- Carries a height hook at its top and is swung by a foot bar at its bottom. Two per bench, 60,000 a year.
- Datum: the hook's mid-plane on the swing axis, which is horizontal.
- The rod turns in 8.7 mm holes in two 2 mm plates, whose inner faces are 12.7 mm to each side.
- The hook is 5 mm thick, has an 8.3 mm bore and must turn with the rod; an M3 screw of class 12.9 crosses it at mid-thickness, through 3.2 mm holes in the hook and a thread in the rod.
- The foot bar, 20 mm square with 8.5 mm holes, is centred 323 mm below the axis. An M8 nut 4 mm high sits above it and a lock nut 9.2 mm high below.
- A leg bolt's end reaches 25.3 mm inboard, 66 mm below the axis.
- Loads: up to 785 N down through the hook; a 110 N kick on the bar, shared by two rods, with the hook locked.

One bent bar does both jobs: a short axle through the plates and a long arm down to the foot bar.

The kick decides the material. 55 N at 323 mm is 17.8 Nm, and on an 8 mm bar that is about 350 MPa. Mild steel would bend, so I take bright drawn C45, zinc plated. The hook's load is easier: 785 N between the plates gives about 120 MPa, even at the cross hole.

The arm hangs 31 mm inboard, so its near side passes the leg bolt's end with 1.7 mm to spare. The bend has a 12 mm radius and begins 4.3 mm outside the plate, which leaves the bearing on straight bar. The other end stands 5.3 mm past its plate.

The arm ends 345 mm below the axis, 2.8 mm past the lock nut. At 8 mm diameter it takes the M8 thread directly. A cross hole on the hook's mid-plane takes the M3 screw. It is drilled 2.5 mm and tapped; the model shows it at the thread's full 3 mm.

The model, in CadQuery:

```python
"""Swing rod."""

import cadquery as cq

ROD_D = 8
ROD_OUT = 20
ROD_IN = 31
ROD_BEND = 12
ROD_DROP = 345
HOOK_SCREW = 3

path = (
    cq.Workplane("XZ")
    .moveTo(ROD_OUT, 0)
    .lineTo(-ROD_IN + ROD_BEND, 0)
    .tangentArcPoint((-ROD_IN, -ROD_BEND), relative=False)
    .lineTo(-ROD_IN, -ROD_DROP)
    .wire()
)

rod = cq.Workplane("YZ", origin=(ROD_OUT, 0, 0)).circle(ROD_D / 2).sweep(path)
screw = cq.Workplane("XZ").circle(HOOK_SCREW / 2).extrude(ROD_D, both=True)

result = rod.cut(screw)
```
